- Grips a carbon boom tube that carries lift rotors. The same part serves at the rotor pods and under the wing; 144 a year.
- Datum: the tube's axis. The tube is 50 mm across, faced with glass, and must not be drilled.
- Above and below: flat neighbours at 36 mm from the axis. At the pods these are two 3 mm plates; under the wing, two rib feet above, 8 mm wide and 12 mm long.
- Bolts: M5, parallel to the vertical, 31 mm to each side of the axis, running past the tube from below to above.
- Pod: 328 N of thrust shared by two clamps.
- Wing: two clamps 170 mm apart. With one end's rotors at full thrust and the other's idle, one clamp is pushed up with 1.3 kN and the other pulled down with 1.0 kN.
- It slides on over the tube's end. Salt spray.

The bolts have to run past the tube anyway, so I let them do the gripping too. The clamp is a collar between two columns, slit on one side. The bolt in the slit column draws the collar shut, and both bolts hold the neighbours.

The bore is 50.05 mm, with a 0.5 mm lead-in for sliding on. Closing that play takes only 0.16 mm off the circumference, so the 3 mm slit never shuts fully. The tube needs no hole.

The columns are 72 mm high, so their ends are the seats at ±36 mm. Each is 10 x 10 mm round a 5.5 mm hole, 76 mm². The rib feet are 8 mm wide and cover 56 mm² of that, so at 1.3 kN the two seats see 12 MPa, which is little for 6061-T6. The collar's wall is 4.5 mm, thin enough to close under an M5.

Bore, outline and slit lie in one direction, so 6061-T6 is milled in one setting, then turned over and faced. The long bolt holes are drilled from both ends in a jig. Tumbling and anodising follow.

CAD program (build123d, mm):

```python
"""Boom clamp. A slit collar between two columns; the bolt in the slit one draws it shut. The tube's axis is z, and y is up."""

import math
from build123d import *

CLEAR = {3: 3.4, 4: 4.5, 5: 5.5, 6: 6.6, 8: 9}
BOOM_TUBE_D = 50
CLAMP_W, CLAMP_H, CLAMP_T, CLAMP_BOLT, CLAMP_WALL, CLAMP_SLIT, CLAMP_PLAY, LEAD_IN = 72, 36, 10, 31, 4.5, 3, 0.05, 0.5
CUT = Mode.SUBTRACT


def block(x0, x1, y0, y1, z0, z1):
    (x0, x1), (y0, y1), (z0, z1) = sorted((x0, x1)), sorted((y0, y1)), sorted((z0, z1))
    return Solid.make_box(x1 - x0, y1 - y0, z1 - z0, Plane((x0, y0, z0)))


def rod(d, start, end):
    way = Vector(end) - Vector(start)
    return Solid.make_cylinder(d / 2, way.length, Plane(start, z_dir=way))


def clamp_outline():
    with BuildSketch() as outline:
        Circle(BOOM_TUBE_D / 2 + CLAMP_WALL)
        with Locations((CLAMP_BOLT, 0), (-CLAMP_BOLT, 0)):
            Rectangle(CLAMP_W - 2 * CLAMP_BOLT, 2 * CLAMP_H)
        fillet([v for v in outline.vertices() if 1 < abs(v.Y) < CLAMP_H - 1], 3.5)
    return outline.sketch


with BuildPart() as clamp:
    extrude(clamp_outline(), CLAMP_T / 2, both=True)
    Hole(bore := (BOOM_TUBE_D + CLAMP_PLAY) / 2)
    chamfer([e for e in clamp.edges().filter_by(GeomType.CIRCLE) if math.isclose(e.radius, bore)], LEAD_IN)
    add(block(0, CLAMP_W, -CLAMP_SLIT / 2, CLAMP_SLIT / 2, -CLAMP_T, CLAMP_T), mode=CUT)
    add([rod(CLEAR[5], (x, -CLAMP_H, 0), (x, CLAMP_H, 0)) for x in (CLAMP_BOLT, -CLAMP_BOLT)], mode=CUT)

result = clamp.part
```
